The main switch and the computer socket of a small robot sit on top of its backpack, where a pupil can reach them. This part closes the top and carries both. The datum is the floor of the backpack's side grooves, on the middle line, at the front wall.

- Grooves: at the front wall 1.7 mm high, 63.3 mm apart at their bottoms, 60.7 mm between their lips. Each face has 0.55° of draft, so at the lid these are 2.1, 63.7 and 61.1 mm. Open to the back until a lid closes them 24.1 mm behind the front wall.
- Outer surface flush with the backpack at 3.1 mm.
- Switch: cut-out 19.2 × 13 mm, catches for a 1.8 mm wall, centre 3 mm left and 11.8 mm back.
- Socket: block 8.4 × 7 × 9 mm, two rows of three poles, centre 20 mm right and 11.8 mm back. It must not hang into the wiring space below.
- Plugging and switching by hand.
- One per robot, 1,000 a year.

Grooves that open to the back allow a panel that slides in and is locked by the lid, with no screws of its own. Its edges run in the grooves; the middle rises between the lips to the flush surface. At 23.9 mm long it has 0.2 mm of play. The edges follow the grooves' draft: from the front to the lid they thicken from 1.54 to 2 mm, evenly up and down, and the panel widens across them from 63 to 63.5 mm. This leaves about 0.15 mm of play in height and 0.25 mm sideways all along. Edges 1.5 mm thick and 63 mm across throughout would have 0.6 and 0.7 mm at the lid, so the panel would rattle and could sit 0.3 mm below flush.

The switch wants a 1.8 mm wall, so the raised middle is hollowed from below to that thickness. This also keeps the moulding free of sink marks.

The socket block is 9 mm tall and may not hang down. It therefore stands in a shroud that rises 7.8 mm above the panel. The block goes in from below and is bonded under a 1 mm end wall with a slot for each row. A plug pushes the block down, so the bond takes that force. Draft narrows the pocket, so its mouth is 8.7 × 7.3 mm, which leaves 8.5 × 7.1 mm at the end, and the block reaches the end wall. A mouth of 8.55 × 7.15 mm would leave only 8.36 × 6.96 mm: the block would jam about 2 mm short and hang about 1 mm below the panel.

ABS, moulded, gives shroud, edges and cut-outs in one piece. Everything draws up and down, so the mould needs no slides. Two 3 mm holes with small ones beside them complete the top.

The part in CadQuery (millimetres):

```python
"""Top panel. x points to the robot's left, y to its back, z up; the brief's datum lies at (0, 42.2, 22.1)."""

import cadquery as cq

PIN_DRAFT = 0.55
PACK_W = 33.8
PACK_TOP = 25.2
PACK_SPLIT, PANEL_Y, RAIL_Z = 66.2, 42.3, (22.1, 23.7)
SWITCH_AT, SWITCH_CUT, PORT_AT, PORT_SIZE, PORT_TOP = (3, 54), (19.2, 13), (-20, 54), (8.4, 7), 33


def xy(z):
    return cq.Workplane("XY", origin=(0, 0, z))


def rounded(w, h, r):
    return cq.Sketch().rect(w, h).vertices().fillet(r)


w, under, (px, py), (pw, pl) = PACK_W - 2.2, RAIL_Z[0] + 0.05, PORT_AT, PORT_SIZE
length, mid_y = PACK_SPLIT - PANEL_Y, (PACK_SPLIT + PANEL_Y) / 2

# the edges, with the grooves' draft
panel = (
    cq.Workplane("XZ", origin=(0, PACK_SPLIT, 0))
    .center(0, (RAIL_Z[0] + RAIL_Z[1]) / 2)
    .rect(2 * (w + 0.15), RAIL_Z[1] - RAIL_Z[0] + 0.4)
    .extrude(length, taper=PIN_DRAFT)
)
panel = panel.union(xy(under).center(0, mid_y).rect(2 * (w - 1.4), length).extrude(PACK_TOP - under))
panel = panel.cut(
    xy(PACK_TOP - 1.8).center(0, mid_y).placeSketch(rounded(2 * (w - 3), length - 3.2, 1)).extrude(-2)
)
panel = panel.cut(xy(PACK_TOP).center(0, PACK_SPLIT - 3.35).rect(2 * w, 0.5).extrude(-0.25))  # seam

panel = panel.union(
    xy(PACK_TOP).center(px, py).placeSketch(rounded(pw + 3, pl + 3, 0.8)).extrude(PORT_TOP - PACK_TOP, taper=1)
)
for x in (px - pw / 2, px + pw / 2):
    panel = panel.union(
        cq.Workplane("YZ", origin=(x, 0, 0))
        .polyline([
            (py, PACK_TOP),
            (py + pl / 2 + 3.2, PACK_TOP),
            (py + pl / 2 + 1.4, PACK_TOP + 3),
            (py, PACK_TOP + 3),
        ])
        .close()
        .extrude(0.45, both=True)
    )

# its narrow end still takes the block
panel = panel.cut(
    xy(under).center(px, py).rect(pw + 0.3, pl + 0.3).extrude(PORT_TOP - 1 - under, taper=PIN_DRAFT)
)
panel = panel.cut(
    xy(under).pushPoints([(px, py - 1.9), (px, py + 1.9)]).rect(pw - 0.6, 2.6).extrude(PORT_TOP)
)
panel = panel.cut(xy(under).center(*SWITCH_AT).rect(*SWITCH_CUT).extrude(5))
panel = panel.cut(xy(under).pushPoints([(18.5, py), (26, py)]).circle(3 / 2).extrude(5))
panel = panel.cut(
    xy(under).pushPoints([(x, py + s * 4.6) for x in (18.5, 26) for s in (-1, 1)]).circle(1.5 / 2).extrude(5)
)

result = panel
```
